- Keeps grass and stones off a belt drive that hangs under a mower deck, just above the blade.
- Datum: deck's underside and centre line, 57 mm behind the blade's axis.
- Pulleys: 100 mm at the blade's axis; 70 mm at 177 mm behind the datum, which slides 19 mm forward and 25 mm back. They reach 32 mm down, and the rear one's end screw 39.8 mm.
- Bolt heads and washers under the deck reach 96 mm from the centre line.
- The blade's 42 mm hub passes down through this part.
- M6 threads in the deck: 124 mm each side, 180 mm ahead and 212 mm behind.
- The cutter's bolt ends sweep round 69 mm below the deck.
- It must come off from below for a belt change.
- Wet clippings, flying stones.
- 500 a year.

Clippings come from below and from every side, so the guard is a tray with four walls and a floor. One laser-cut blank of 1.52 mm S235 folds into all of them, with flanges 26 mm wide along both sides for the screws.

Depth is held between two neighbours. The floor's inner face is 42.5 mm down, 2.7 mm below the rear pulley's end screw. Its outer face, at 44 mm, stays 25 mm above the cutter's bolt ends.

Inside, the tray is 220 mm wide and clears the bolt heads by 14 mm. The rear wall stands 250 mm behind the datum. With the belt fully tensioned the pulley reaches 237 mm, so 11 mm remain.

A 47 mm hole passes the 42 mm hub with 2.5 mm all round, which turns freely but admits little grass. Four 6.6 mm holes take the screws from below, so a belt change needs only a spanner once the blade and its hub are off.

The part in OpenSCAD (millimetres):

```openscad
// Belt guard. A tray under the deck, closed at both ends, with the deck's underside at z = 0

$fn = 96;

THIN = 1.52;
THIN_R = 2;
CLEAR_M6 = 6.6;  // holes for screws
ENGINE_Y = -57;
ADAPTER_D = 42;
GUARD_W = 220;
GUARD_H = 44;
GUARD_Y = [-200, 250];
GUARD_FLANGE = 26;
GUARD_SCREWS = [for (s = [1, -1], y = [-180, 212]) [s * 124, y]];

half = GUARD_W / 2;
out = half + GUARD_FLANGE;
corner = THIN + THIN_R;
eps = 1;

function unit(v) = v / norm(v);
function left(v) = [-v.y, v.x];

// An arc about the centre of a bend at p, where the way turns from a to b.
// r is the bend's radius on the path, d the distance to the left of it.
function bend(p, a, b, r, d) =
    let (
        turn = atan2(cross(a, b), a * b),
        s = sign(turn),
        centre = p + s * r * (left(a) + left(b)) / (1 + a * b),
        n = ceil($fn * abs(turn) / 360),
        l = left(a)
    )
    [for (i = [0 : n])
        let (t = turn * i / n)
        centre - (s * r - d) * [l.x * cos(t) - l.y * sin(t), l.x * sin(t) + l.y * cos(t)]];

// The section of a bent sheet that lies to the left of a line through these points.
module bent(points, thickness, radius) {
    last = len(points) - 1;
    ways = [for (i = [0 : last - 1]) unit(points[i + 1] - points[i])];
    function side(d) = [
        points[0] + d * left(ways[0]),
        for (k = [1 : last - 1])
            let (r = cross(ways[k - 1], ways[k]) > 0 ? radius + thickness : radius)
            each bend(points[k], ways[k - 1], ways[k], r, d),
        points[last] + d * left(ways[last - 1])
    ];
    path = side(0);
    other = side(thickness);
    polygon([each path, for (i = [len(other) - 1 : -1 : 0]) other[i]]);
}

module across()
    bent([[out, 0], [half, 0], [half, THIN - GUARD_H],
          [-half, THIN - GUARD_H], [-half, 0], [-out, 0]], THIN, THIN_R);

module along()
    bent([[GUARD_Y[0], -0.5], [GUARD_Y[0], -GUARD_H],
          [GUARD_Y[1], -GUARD_H], [GUARD_Y[1], -0.5]], THIN, THIN_R);

difference() {
    union() {
        translate([0, GUARD_Y[1] - corner, 0])
            rotate([90, 0, 0])
                linear_extrude(GUARD_Y[1] - GUARD_Y[0] - 2 * corner)
                    across();
        rotate([90, 0, 90])
            linear_extrude(2 * (half - THIN_R), center = true)
                along();
    }
    translate([0, ENGINE_Y, -GUARD_H - eps])
        cylinder(r = ADAPTER_D / 2 + 2.5, h = GUARD_H + 2 * eps);
    for (p = GUARD_SCREWS)
        translate([p.x, p.y, -GUARD_H - eps])
            cylinder(d = CLEAR_M6, h = GUARD_H + 2 * eps);
}
```
